The roll axis of a robot's wrist is driven by a motor through one spur gear pair. This is the small gear.
- Mate: 58 teeth, module 1.5, 20° pressure angle, 14 mm wide, on a parallel axis 60 mm away. Mesh backlash 0.08 mm, shared equally.
- Shaft: 14.99 mm diameter with a 5 × 5 × 14 mm key standing 2 mm proud. Circlips hold the gear on both sides, 16 mm apart. It must come off by hand for service.
- Torque 5.5 N m rated and 13.75 N m peak, both ways, at up to 4,500 rpm.
- Runs in oil, in a 40 mm bore. Yearly need: 600.

Centre distance and module fix the tooth count: 2 × 60 / 1.5 − 58 = 22 teeth. That gives a 33 mm pitch circle and 36 mm outside, 2 mm clear of the bore.

The gear is 16 mm wide, 1 mm more than its mate on each side, so a small axial error costs no tooth contact. It also fills the space between the circlips.

Peak tooth force is 13.75 / 0.0165 = 833 N, or about 120 MPa in the tooth root over 14 mm. The flanks run fast and reverse often, so the gear is 16MnCr5, turned, hobbed, case-hardened and ground.

The 15 mm bore is a push fit with a broached keyway. Between keyway and tooth root 4.8 mm of metal remain. There is no hub, since the circlips locate the plain end faces.

The model, in build123d:

```python
"""A4 pinion."""

import math
from typing import NamedTuple
from build123d import *

class Spur(NamedTuple):
    module: float
    teeth: int
    width: float
    shaft: float
    hub: tuple = (0, 0)  # diameter, length


def polar(r, angle):
    return r * math.cos(math.radians(angle)), r * math.sin(math.radians(angle))


def box_edge(x0, x1, y0, y1, r):
    return [(x0, y0, r), (x1, y0, r), (x1, y1, r), (x0, y1, r)]


UP = (0, 0, 1)
KEYS = {12: (4, 4, 2.5), 15: (5, 5, 3), 30: (6, 4, 2.5), 32: (10, 8, 5), 40: (6, 4, 2.5), 88: (10, 6, 3.5)}  # by shaft: width, height, depth; DIN 6885, in smaller, flat sizes on 30, 40 and 88
LEAD_IN = 0.5
GRIP = {28: 0.012, 30: 0.015, 32: 0.016, 40: 0.02, 88: 0.044}
WRIST_PINION = Spur(1.5, 22, 17, 15)
A4_PINION = WRIST_PINION._replace(width=16)
BACKLASH = 0.08


def outline(points):
    """A face from corners (x, y) or (x, y, radius)."""
    spots, runs = [Vector(*p[:2]) for p in points], []
    for k, p in enumerate(points):
        here = spots[k]
        if len(p) < 3 or not p[2]:
            runs.append([here])
            continue
        a, b = (spots[k - 1] - here).normalized(), (spots[(k + 1) % len(spots)] - here).normalized()
        half = math.acos(a.dot(b)) / 2
        runs.append([here + a * (p[2] / math.tan(half)), here + (a + b).normalized() * (p[2] / math.sin(half) - p[2]),
                     here + b * (p[2] / math.tan(half))])
    edges = []
    for run, following in zip(runs, runs[1:] + runs[:1]):
        edges += [Edge.make_three_point_arc(*run)] if len(run) == 3 else []
        edges.append(Edge.make_line(run[-1], following[0]))
    return Face(Wire(edges))


def spin(profile, plane=Plane.XY, mode=Mode.ADD):
    """Revolves a closed profile of (radius, height) about the plane's normal."""
    revolve(plane.location * Plane.XZ.location * outline(profile), Axis(plane.origin, plane.z_dir), mode=mode)


def solid_of(side, plane=Plane.XY, mode=Mode.ADD):
    """Revolves a side line, filled in to the axis."""
    spin([(0, side[0][1]), *side, (0, side[-1][1])], plane, mode)


def rod(d, z0, z1, plane=Plane.XY, mode=Mode.ADD):
    extrude(Face(Wire.make_circle(d / 2, plane.offset(z0))), z1 - z0, dir=plane.z_dir, mode=mode)


def bore(d, mouth, floor, plane=Plane.XY, lead=LEAD_IN):
    """Cuts a seat with a lead-in chamfer at its mouth."""
    inward = math.copysign(lead, floor - mouth)
    solid_of([*([(d / 2 + lead, mouth)] if lead else []), (d / 2, mouth + inward), (d / 2, floor)], plane, Mode.SUBTRACT)


def keyway_top(shaft):
    _, height, depth = KEYS[shaft]
    return shaft / 2 + height - depth + 0.3


def keyway(shaft):
    return outline(box_edge(0, keyway_top(shaft), -KEYS[shaft][0] / 2, KEYS[shaft][0] / 2, 0))


def keyed_bore(shaft, z0, z1, shrunk=True):
    """A shrink fit on the larger shafts, or a push fit H7, with its keyway toward +x."""
    bore(shaft - shrunk * GRIP.get(shaft, 0), z1, z0)
    bore(shaft - shrunk * GRIP.get(shaft, 0), z0, z1)
    if shaft in KEYS:
        extrude(Pos(0, 0, z0) * keyway(shaft), z1 - z0, mode=Mode.SUBTRACT)


def half_tooth(module, teeth, r, backlash):
    """Half the angle that a 20 degree involute tooth fills at radius r, in radians."""
    pitch, pressure = module * teeth / 2, math.radians(20)
    roll = math.acos(min(pitch * math.cos(pressure) / r, 1))
    return (math.pi * module - backlash) / (4 * pitch) + math.tan(pressure) - pressure - math.tan(roll) + roll


def spur_outline(gear, backlash=BACKLASH, tip_room=0):
    pitch, step = gear.module * gear.teeth / 2, 360 / gear.teeth
    root, tip = pitch - 1.25 * gear.module, pitch + gear.module + tip_room
    flank = [(r, math.degrees(half_tooth(gear.module, gear.teeth, r, backlash))) for r in (pitch - 0.9 * gear.module, pitch, tip)]
    foot = (root, flank[0][1] + math.degrees(0.15 * gear.module / root))
    edges = []
    for k in range(gear.teeth):
        a, b = ([polar(r, k * step + side * half) for r, half in (foot, *flank)] for side in (-1, 1))
        edges += [Edge.make_line(a[0], a[1]), Edge.make_three_point_arc(*a[1:]), Edge.make_line(a[3], b[3]),
                  Edge.make_three_point_arc(*b[:0:-1]),
                  Edge.make_line(b[1], b[0]), Edge.make_line(b[0], polar(root, (k + 1) * step - foot[1]))]
    return Face(Wire(edges))


gear = A4_PINION

with BuildPart() as wheel:
    extrude(spur_outline(gear), gear.width, dir=UP)
    if gear.hub[1]:
        rod(gear.hub[0], gear.width, gear.width + gear.hub[1])
    keyed_bore(gear.shaft, 0, gear.width + gear.hub[1])

result = wheel.part
```
